The insulated door of a benchtop cabinet turns on two hinges, 372 mm apart. You design the leaf that is fixed to the cabinet's side.

Datum: the hinge axis, at the hinge's mid-height. The cabinet's side is a flat face 4.65 mm from the axis. It has two M4 nuts, 26 mm behind the axis and 20 mm above and below the datum. The pin is 5 mm in diameter, with a grip of 56 mm. The door's own leaf has one knuckle, 26.6 mm long, which sits in the middle on a 1 mm plastic washer and needs a little end play.

In the worst case, with someone pushing down on the open door, one hinge takes 120 N square to the axis and 130 N along it. Indoor air, wiped with ethanol. 3,000 cabinets a year, two hinges each.

Six thousand a year of one small curled part suits a progressive die. I use 2 mm stainless 304, which needs no coating that would wear in the knuckles.

Two knuckles, each 14 mm long, stand at the ends of a 56 mm leaf. The 28 mm between them takes the door's knuckle and its washer, with 0.4 mm of end play. They are curled to a 5.3 mm bore, 0.15 mm of play round the pin. The leaf is cut back between them so that the door's knuckle can turn.

The leaf runs 9 mm past the centres of the 4.8 mm screw holes, and its free corners are chamfered 2 mm. Bending is worst across the holes, 26 mm from the axis, where 46.4 mm of width is left: 120 x 26/(46.4 x 2²/6) = 101 MPa, well under the yield of 304.

The part in build123d (millimetres):

```python
"""Cabinet leaf."""

from build123d import *

HALF = 240
CLEAR = 4.8
KNUCKLE_GAP = 0.15
DOOR_PIN = 5
DOOR_LEAF = 2
DOOR_LEAF_HEIGHT = 56
DOOR_SCREW_PITCH = 40
HINGE_REACH = 26


def facing(way, *points):
    """Places on a face, their z pointing out of it."""
    return [Plane(point, x_dir=(0, 1, 0) if way[0] else (1, 0, 0), z_dir=way).location for point in points]


def on_side(side, *points, x=HALF):
    return facing((side, 0, 0), *[(side * x, y, z) for y, z in points])


def pairs(middles, pitch):
    return [middle + side * pitch / 2 for middle in middles for side in (-1, 1)]


CUT = Mode.SUBTRACT


def holes(places, d, reach=4):
    with Locations(*places):
        Cylinder(d / 2, 2 * reach, mode=CUT)


def block(xs, ys, zs, mode=Mode.ADD):
    with Locations((sum(xs) / 2, sum(ys) / 2, sum(zs) / 2)):
        Box(*[abs(b - a) for a, b in (xs, ys, zs)], mode=mode)


def knuckles(pin, t, height, spans, cut_to):
    """Curls a leaf that lies along +y round the z axis, over the spans, and cuts it back between them."""
    r = pin / 2 + KNUCKLE_GAP
    for low, high in spans:
        with BuildSketch(Plane.XY.offset(low), mode=Mode.PRIVATE) as curl:
            Circle(r + t)
            Circle(r, mode=CUT)
            Rectangle(r + t, r + t, align=Align.MIN, mode=CUT)
        extrude(curl.sketch, high - low)
    ends = [-height / 2, *[z for span in spans for z in span], height / 2]
    for low, high in zip(ends[::2], ends[1::2]):
        if high > low:
            block((0, r + t), (0, cut_to), (low, high), CUT)


def outer_spans(height):
    return [(-height / 2, -height / 4), (height / 4, height / 2)]


pin = DOOR_PIN
t = DOOR_LEAF
height = DOOR_LEAF_HEIGHT
spans = outer_spans(DOOR_LEAF_HEIGHT)
reach = HINGE_REACH
pitch = DOOR_SCREW_PITCH

r = pin / 2 + KNUCKLE_GAP
with BuildPart() as leaf:
    block((r, r + t), (0, reach + 9), (-height / 2, height / 2))
    chamfer(leaf.edges().filter_by(Axis.X).group_by(Axis.Y)[-1], 2)
    knuckles(pin, t, height, spans, r + t + 1)
    holes(on_side(1, *[(reach, z) for z in pairs([0], pitch)], x=r), CLEAR)

result = leaf.part
```
